One of two jaws that latch a polymer clip through a 10.3 mm port. The datum is the jaw pin, 2.97 mm across; x runs toward the hand and z along the pin.
This jaw hangs 11° open and swings up 13° to meet the other's tip, 38.5 mm ahead of the pin. The other jaw laps it at z = 0, and clevis cheeks stand at z = ±2.5 mm, rounded at 4.4 mm about the pin. A 3 mm drive boss, reaching from z = 0.6 to 2.45 mm, starts at x = 13, y = 1.2 mm and moves forward 3.6 mm to shut the jaws, 4.35 mm at most. The clip needs a 1.8 mm channel and, 1.9 mm behind the tip, a notch 1.4 mm wide and 1.2 mm deep. Latching takes 30 N at the tip; a hard squeeze gives about 140 N. Steam; 1,500 a year.

A slim arm under 140 N needs a strong steel that bears steam: 420 stainless, turned and milled from bar, then hardened. The lap faces and the pin hole are ground.

The arm is 3.8 mm wide and bowed downward, which makes room for the unlatched clip inside the port. Its channel is curved so that a disc cutter can run out of it. A 1 mm lead-in guides the clip's bosses to the notch.

The bending is greatest near the pin. There the arm grows into a half-round root, and a 4 mm radius blends the two to keep the stress down.

Behind the pin the tail is 1.84 mm thick, half the clevis slot less half the drive's tongue and some play. Its slot is 3.1 mm wide and curved, from 37° to 29° against the push, so that the jaw closes evenly with the boss. The shoulder that laps the other jaw is let down 0.15 mm to pass over its unground land.

CAD program (OpenSCAD, mm):

```openscad
// Lower jaw, drawn about the jaw pin with its arm level along x: 11 degrees up from where it hangs open.

$fn = 96;

SHAFT_D = 10;
// degrees of the hand trigger, not of the jaw, at which the tips meet and the trigger stops; the difference takes up play and the give under load
SHUT = 18;
SWING = 22;
FORK_AT = [-2, 12];  // the trigger's fork, from the trigger's pivot; it drives the boss
function stroke(a) = FORK_AT.y * sin(a) + FORK_AT.x * (1 - cos(a));
STROKE = stroke(SHUT);
FULL_STROKE = stroke(SWING);
JAW_L = 38.5;
JAW_W = 3.8;
JAW_D = 9.8;
JAW_OPEN = 11;
// degrees: the tips meet off the axis, which makes room for the lower jaw's bow
JAW_BIAS = 2;
UPPER_LEAN = 3.5;
JAW_PIN_D = 3;
ROOT_FROM = -10;
ROOT_TO = -2.6;
ROOT_W = 6;
ROOT_LAP = 0.1;
SCOOP_FROM = -15;
SCOOP_TO = -6;
// the root's front edge leans back, and sweeps into the arm's face
ROOT_CORNER = [-7, ROOT_W / 2];
ROOT_R = 4;
LOWER_BACK = [[-JAW_L, -2.4], [-26, -4.5], [0, -5.1]];
LOWER_FACE = [[-33.5, -0.7], [-20, -2], [0, -0.6]];
LOWER_BED = [[-39, -1.2], [-28, -3.1], [-16, -1.8]];
// the clip's bosses ride up the lead-in and drop into the notch
CHANNEL_W = 1.8;
SEAT_L = 4;
NOTCH_AT = 1.9;
NOTCH_W = 1.4;
NOTCH_DEPTH = 1.2;
LEAD_IN = 1;
EYE_R = 3;
HEEL = 120;  // degrees from the tail to the face that meets the other jaw's shoulder when open
INNER_R = 1.1;
// the ground laps have 0.04 of side play in all
LAP = 0.01;
LAP_TO = 6;
TAIL_FROM = 0.65;
TAIL_TO = 2.49;
// the shoulder is let down to swing over the unground land at the other jaw's heel
SHOULDER_AT = [-1.3, 4];
SHOULDER_R = 2;
SHOULDER_DROP = 0.15;
TAIL = [[10.5, 4.2], [15.8, 0], [15.8, -3.8], [4, -4.2]];  // it stands 1 out of the clevis while the jaws are open
// bosses of the drive tip, jaws open
CAM_X = 13;
CAM_Y = 1.2;
CAM_D = 3;
CAM_PLAY = 0.1;
CAM_OVERRUN = 0.15;
NOSE_R = 4.4;
NOSE_GAP = 0.15;

function unit(v) = v / norm(v);

function turn(x, y, angle) =
    [x * cos(angle) - y * sin(angle), x * sin(angle) + y * cos(angle)];

// centre of the circle through three points
function arc_center(p) =
    let (a = p[1] - p[0], b = p[2] - p[0])
    p[0] + [b.y * (a * a) - a.y * (b * b), a.x * (b * b) - b.x * (a * a)] / (2 * cross(a, b));

// points of the arc about c, the short way from a to b
function sweep(c, a, b, n = 48) =
    let (u = a - c, v = b - c, angle = atan2(cross(u, v), u * v))
    [for (i = [0:n]) c + turn(u.x, u.y, angle * i / n)];

// the last point along the line from p towards d that is r away from c
function on_line(p, d, c, r) =
    let (u = unit(d), w = c - p, off = cross(u, w))
    p + u * (w * u + sqrt(r * r - off * off));

// where two circles cross, to the left of the way from c1 to c2
function on_circles(c1, r1, c2, r2) =
    let (
        l = norm(c2 - c1),
        u = unit(c2 - c1),
        a = (r1 * r1 - r2 * r2 + l * l) / (2 * l)
    )
    c1 + a * u + sqrt(r1 * r1 - a * a) * [-u.y, u.x];

// a polygon's points, with a radius for each corner
function rounded(points, radii) =
    let (n = len(points))
    [for (i = [0:n - 1])
        let (
            p = points[i],
            a = unit(points[(i + n - 1) % n] - p),
            b = unit(points[(i + 1) % n] - p),
            k = radii[i] / abs(cross(a, b)),
            t = k * (1 + a * b)
        )
        each radii[i] == 0 ? [p] : sweep(p + k * (a + b), p + t * a, p + t * b)];

face_center = arc_center(LOWER_FACE);
face_r = norm(LOWER_FACE[0] - face_center);
back_center = arc_center(LOWER_BACK);
back_r = norm(LOWER_BACK[0] - back_center);

room = EYE_R + NOSE_GAP;
open_by = 2 * JAW_OPEN - UPPER_LEAN;
shoulder = turn(SHAFT_D / 2, 0, HEEL - open_by);

// fills the corner beside a circle of radius r about c; a and b lie beyond its two points of contact
module fillet(c, r, a, b) {
    difference() {
        polygon([a, c, b]);
        translate(c) circle(r);
    }
}

module arm() {
    seat = [SEAT_L - JAW_L, 0];
    slope = unit(LOWER_FACE[0] - seat);
    up = [-slope.y, slope.x];

    tip_r = 0.8;
    tip = on_line([tip_r - JAW_L, 0], [0, -1], back_center, back_r - tip_r);
    tip_end = tip + tip_r * unit(tip - back_center);

    dip_r = 2 * INNER_R;
    dip = on_line(seat + dip_r * up, slope, face_center, face_r - dip_r);
    dip_end = dip + dip_r * unit(dip - face_center);

    polygon(concat(
        sweep(back_center, LOWER_BACK[2], tip_end),
        sweep(tip, tip_end, tip - [tip_r, 0]),
        [[-JAW_L, -LEAD_IN], [LEAD_IN - JAW_L, 0], seat],
        sweep(dip, dip - dip_r * up, dip_end),
        sweep(face_center, dip_end, LOWER_FACE[2])
    ));
}

module heel() {
    along = turn(1, 0, -HEEL);
    side = turn(1, 0, -HEEL - 90);
    corner = on_line(INNER_R * side, along, [0, 0], room + INNER_R);
    crotch = on_circles([0, 0], room + INNER_R, face_center, face_r + INNER_R);

    difference() {
        arm();
        circle(room);
        polygon([[0, 0], turn(SHAFT_D, 0, -HEEL), [SHAFT_D, -SHAFT_D]]);
        fillet(corner, INNER_R, [0, 0], corner - 1.5 * INNER_R * side);
        fillet(crotch, INNER_R, [0, 0], crotch + 1.5 * INNER_R * unit(face_center - crotch));
    }
}

module tail() {
    along = unit(shoulder);
    side = [-along.y, along.x];
    corner = on_line(INNER_R * side, along, [0, 0], EYE_R + INNER_R);
    crotch = on_circles([0, 0], EYE_R + INNER_R, face_center, face_r - INNER_R);

    polygon(rounded(
        concat([[0, 0], shoulder], TAIL, [LOWER_BACK[2]]),
        [0, 0, 2, 2, 1, 5, 0]
    ));
    circle(EYE_R);
    arm();
    fillet(corner, INNER_R, [0, 0], corner - 1.5 * INNER_R * side);
    fillet(crotch, INNER_R, [0, 0], crotch + 1.5 * INNER_R * unit(crotch - face_center));
}

// half-round, it laps the other jaw
module root() {
    foot = [ROOT_FROM, -ROOT_W / 2];
    along = unit(foot - ROOT_CORNER);
    side = [along.y, -along.x];
    c = on_line(ROOT_CORNER + ROOT_R * side, along, face_center, face_r - ROOT_R);

    tail();
    polygon(rounded([[0, 0], shoulder, ROOT_CORNER, foot], [0, 0, INNER_R, 0]));
    fillet(c, ROOT_R, c - 1.5 * ROOT_R * side, c + 1.5 * ROOT_R * unit(c - face_center));
}

// The jaw's outline grows in steps from the arm's free side: arm, lap, tail and root.
module jaw_steps() {
    translate([0, 0, -JAW_W / 2]) linear_extrude(SHAFT_D) heel();
    linear_extrude(SHAFT_D) difference() {
        tail();
        translate([LAP_TO, -2 * SHAFT_D]) square([JAW_L, 4 * SHAFT_D]);
    }
    translate([0, 0, TAIL_FROM]) linear_extrude(SHAFT_D) tail();
    translate([0, 0, JAW_W / 2 + ROOT_LAP]) linear_extrude(SHAFT_D) root();
}

// The path of a boss across the tail, curved so that the jaw closes evenly with the rod.
function cam_track(swing) =
    [for (s = [-CAM_OVERRUN, FULL_STROKE / 2, FULL_STROKE + CAM_OVERRUN])
        turn(CAM_X - s, CAM_Y, swing * s / STROKE - JAW_OPEN)];

module cam_slot(swing) {
    track = cam_track(swing);
    center = arc_center(track);
    path = sweep(center, track[0], track[2]);
    r = (CAM_D + CAM_PLAY) / 2;

    translate([0, 0, -SHAFT_D]) linear_extrude(2 * SHAFT_D) {
        polygon(concat(
            [for (p = path) p + r * unit(p - center)],
            [for (i = [len(path) - 1:-1:0]) path[i] - r * unit(path[i] - center)]
        ));
        translate(track[0]) circle(r);
        translate(track[2]) circle(r);
    }
}

module scoop() {
    run = SCOOP_TO - SCOOP_FROM;
    rise = SHAFT_D / 2 - JAW_W / 2;
    r = (run * run + rise * rise) / (2 * rise);

    translate([0, SHAFT_D, 0]) rotate([90, 0, 0]) linear_extrude(2 * SHAFT_D)
        polygon(concat(
            [[-JAW_L - 1, JAW_W / 2]],
            sweep([SCOOP_FROM, JAW_W / 2 + r], [SCOOP_FROM, JAW_W / 2], [SCOOP_TO, SHAFT_D / 2]),
            [[SCOOP_TO, 2 * SHAFT_D], [-JAW_L - 1, 2 * SHAFT_D]]
        ));
}

// room for the clevis
module clevis() {
    translate([0, 0, TAIL_TO]) cylinder(h = SHAFT_D, r = NOSE_R + NOSE_GAP);
    translate([ROOT_TO, -SHAFT_D, TAIL_TO]) cube([JAW_L, 2 * SHAFT_D, SHAFT_D]);
}

module channel() {
    translate([0, 0, -CHANNEL_W / 2]) linear_extrude(CHANNEL_W)
        polygon(concat(
            sweep(arc_center(LOWER_BED), LOWER_BED[0], LOWER_BED[2]),
            [[LOWER_BED[2].x, SHAFT_D], [LOWER_BED[0].x, SHAFT_D]]
        ));
}

module notch() {
    translate([NOTCH_AT - JAW_L, 0, -SHAFT_D]) linear_extrude(2 * SHAFT_D)
        hull() for (side = [-1, 1])
            translate([0, side * (NOTCH_DEPTH - NOTCH_W / 2)]) circle(d = NOTCH_W);
}

module jaw(swing) {
    difference() {
        intersection() {
            difference() {
                jaw_steps();
                scoop();
                clevis();
                translate([SHOULDER_AT.x, SHOULDER_AT.y, LAP])
                    cylinder(h = SHOULDER_DROP, r = SHOULDER_R);
            }
            rotate([0, 90, 0]) cylinder(h = 3 * JAW_L, d = JAW_D, center = true);
        }
        channel();
        cylinder(h = 2 * SHAFT_D, d = JAW_PIN_D, center = true);
        cam_slot(swing);
        notch();
    }
}

jaw(JAW_OPEN + JAW_BIAS);
```
